Last gear of a toy robot's drive. It must pass on 0.17 N m and let go at about 0.20 N m, in either direction and many times over, so that a blocked joint breaks nothing.

Datum: its axis; z = 0 is the floor of the driving wheel's cup.

1. The cup has an inner radius of 6.4 mm and is 4.4 mm deep. Round beads of 0.35 mm radius, 28 of them, stand on its wall. A hub 3.5 mm across and 1 mm high rises in the middle.
2. The housing has a 7.82 mm hole from z = 4.7 to 6.2.
3. The driven gear has 58 teeth, module 0.6, profile shift −0.3. It lies 20.4 mm away, from z = 6.4 to 11.4.
4. A fixed 2 mm pin enters from below, at most to z = 7.1.
5. In one of the five drives, a crank sits on the teeth instead and is held by a 2.3 mm screw from above.

Yearly need: 500,000.

A separate clutch would cost pieces and height, so the gear carries its own springs. Acetal suits them: it bends often without cracking and slides well on the beads.

Two stems leave the hub, and from each a pawl curves away to either side. Whichever way the gear turns, two of the four are pulled and two are pushed, so both directions should slip alike. At 0.20 N m each nose carries about 0.20 / (4 × 0.0062) = 8 N. The pawls taper from 2.1 to 0.7 mm, which spreads the bending along them. They lie unstrained between the beads, so they don't creep in storage. The slipping torque has to be tested.

Above them are a 7.7 mm journal and a pinion with 10 teeth, 5.2 mm long. A profile shift of +0.3 thickens its roots for 0.20 / 0.003 = 67 N.

Above a recess for the cup's hub, the bore is 2.08 mm up to z = 7.3. There it steps down to a pilot hole for the crank's screw, and the step stops the pin. Everything draws along the axis.

CAD program (build123d, mm):

```python
"""Output gear."""

import math
from functools import cache
from build123d import *

FINE = 0.6
PLAY = 0.2  # running fits
PILOT_23 = 1.8
JOINT_MODULE = 0.6
PINION_TEETH = 10
SHIFT, DEDENDUM, BACKLASH = 0.3, 1.25, 0.15  # in modules; a pair's backlash comes off the wheel
GEAR_BORE = 2.08
BLUE_HUB_D = 3.5
BLUE_HUB_H = 1
JOURNAL_D, JOURNAL_END, OUTPUT_L, PIN_STOP = 7.7, 6.2, 11.4, 7.3
CLUTCH_T = 4.5
RING_R = 6.4
PAWL_R, PAWL_GAP, PAWL_TAPER = 5.85, 1, [(5, 2.1), (45, 1.18), (87, 0.7)]  # degrees from the stem, thickness there
STEM_W, STEM_HUB_R, STEM_FILLET = 2.2, 2.5, 0.8
NOSE_AT, NOSE_R, NOSE_PULL, NOSE_PUSH = 74.2, 0.2, 70, 24  # either way round, two pawls are pulled by the steep flank and two pushed by the flat one


def polar(r, angle, origin=(0, 0)):
    return origin[0] + r * math.cos(math.radians(angle)), origin[1] + r * math.sin(math.radians(angle))


CUT = Mode.SUBTRACT
STANDING = (Align.CENTER, Align.CENTER, Align.MIN)


def level(z):
    return Plane.XY.offset(z)


def area(x0, x1, y0, y1, radius=0, mode=Mode.ADD):
    """A rectangle between limits, in the open sketch."""
    with Locations(((x0 + x1) / 2, (y0 + y1) / 2)):
        if radius:
            RectangleRounded(abs(x1 - x0), abs(y1 - y0), radius, mode=mode)
        else:
            Rectangle(abs(x1 - x0), abs(y1 - y0), mode=mode)


def outline(*points, mode=Mode.ADD):
    """A polygon through the points, in the open sketch."""
    turning = sum(a[0] * b[1] - b[0] * a[1] for a, b in zip(points, points[1:] + points[:1]))
    Polygon(*(points if turning > 0 else points[::-1]), align=None, mode=mode)


def boss(places, d, start, end, mode=Mode.ADD, angle=FINE):
    """Round bosses or cored holes, d across at start and narrowing toward end."""
    small = d / 2 - abs(end - start) * math.tan(math.radians(angle))
    radii = (d / 2, small) if end > start else (small, d / 2)
    with Locations(*[(x, y, min(start, end)) for x, y in places]):
        Cone(*radii, abs(end - start), align=STANDING, mode=mode)


def pin(places, d, start, end, mode=Mode.ADD):
    """Straight steps and pegs, short holes, and the holes for steel pins."""
    with Locations(*[(x, y, min(start, end)) for x, y in places]):
        Cylinder(d / 2, abs(end - start), align=STANDING, mode=mode)


def lead_in(places, d, mouth, way, size=0.3):
    """Chamfers the mouth of holes that run from that height in the given direction."""
    boss(places, d + 2 * size, mouth, mouth + way * size, CUT, 45)


@cache
def gear(module, teeth, shift=0.0, grow=0.0, sector=None):
    """A 20 degree involute gear with full round roots and a tooth on +x. grow makes the socket for it; sector gives the first and last tooth of a part gear."""
    pitch, slope = module * teeth / 2, math.radians(20)
    base = pitch * math.cos(slope)
    tip, root = pitch + module * (1 + shift) + grow, pitch - module * (DEDENDUM - shift) + grow
    involute = lambda r: math.tan(math.acos(min(base / r, 1))) - math.acos(min(base / r, 1))
    thick = module * (math.pi / 2 + 2 * shift * math.tan(slope) - BACKLASH * (1 - shift / SHIFT) / 2) + 2 * grow
    half = lambda r: math.degrees(thick / 2 / pitch + involute(pitch) - involute(r))
    foot = max(base, root + module / 2)
    knee = (2 * foot + tip) / 3
    numbers = list(range(sector[0], sector[1] + 1) if sector else range(teeth))
    edges = []
    for k, following in zip(numbers, numbers[1:] + [numbers[0] + teeth]):
        at, to = 360 * k / teeth, 360 * following / teeth
        for side in (-1, 1):
            edges.append(Edge.make_three_point_arc(*[polar(r, at + side * half(r)) for r in (foot, knee, tip)]))
        edges.append(Edge.make_line(polar(tip, at - half(tip)), polar(tip, at + half(tip))))
        start, end = polar(foot, at + half(foot)), polar(foot, to - half(foot))
        if following > k + 1:  # the plain back of a sector
            back = polar(root, at + half(foot) + 2), polar(root, to - half(foot) - 2)
            edges += [Edge.make_line(start, back[0]), Edge.make_line(back[1], end)]
            start, end = back
        edges.append(Edge.make_three_point_arc(start, polar(root, (at + to) / 2), end))
    face = Face(Wire(edges))
    return face if face.normal_at().Z > 0 else -face


@cache
def clutch_outline():
    """A hub with two stems; from the end of each, a pawl curves away to either side."""
    inner, end = [polar(PAWL_R - thick, angle) for angle, thick in PAWL_TAPER], PAWL_TAPER[-1][0]
    slope = lambda angle: math.tan(math.radians(angle))
    with BuildSketch() as nose:
        outline((RING_R, 0), (RING_R - 1.3 * slope(NOSE_PUSH), 1.3), (RING_R - 1, 0.8), (RING_R - 1, -1 / slope(NOSE_PULL)))
        fillet(nose.vertices().sort_by(Axis.X)[-1], NOSE_R)
    with BuildSketch() as sketch:
        with BuildLine():
            ThreePointArc(*inner)
            Line(inner[-1], polar(PAWL_R, end))
            CenterArc((0, 0), PAWL_R, 0, end)
            Polyline((PAWL_R, 0), (inner[0][0], 0), inner[0])
        make_face()
        add(nose.sketch, rotation=NOSE_AT)
        area(0, PAWL_GAP / 2, 0, RING_R, mode=CUT)
        area(0, PAWL_R - 1, 0, STEM_W / 2)
        mirror(about=Plane.XZ)
        mirror(about=Plane.YZ)
        Circle(STEM_HUB_R)
        fillet([v for v in sketch.vertices() if abs(abs(v.Y) - STEM_W / 2) < 0.01], STEM_FILLET)
    return sketch.sketch


@cache
def make_output_gear():
    with BuildPart() as part:
        with BuildSketch():
            add(clutch_outline())
        extrude(amount=CLUTCH_T)
        pin([(0, 0)], JOURNAL_D, CLUTCH_T, JOURNAL_END)
        with BuildSketch(level(JOURNAL_END)):
            add(gear(JOINT_MODULE, PINION_TEETH, SHIFT))
        extrude(amount=OUTPUT_L - JOURNAL_END)
        pin([(0, 0)], BLUE_HUB_D + PLAY, 0, BLUE_HUB_H + 0.1, CUT)
        pin([(0, 0)], GEAR_BORE, 0, PIN_STOP, CUT)
        lead_in([(0, 0)], GEAR_BORE, BLUE_HUB_H + 0.1, 1)
        boss([(0, 0)], PILOT_23, PIN_STOP, OUTPUT_L, CUT)  # for the jaw crank's screw; the step stops the gear pin
    return part.part


result = make_output_gear()
```
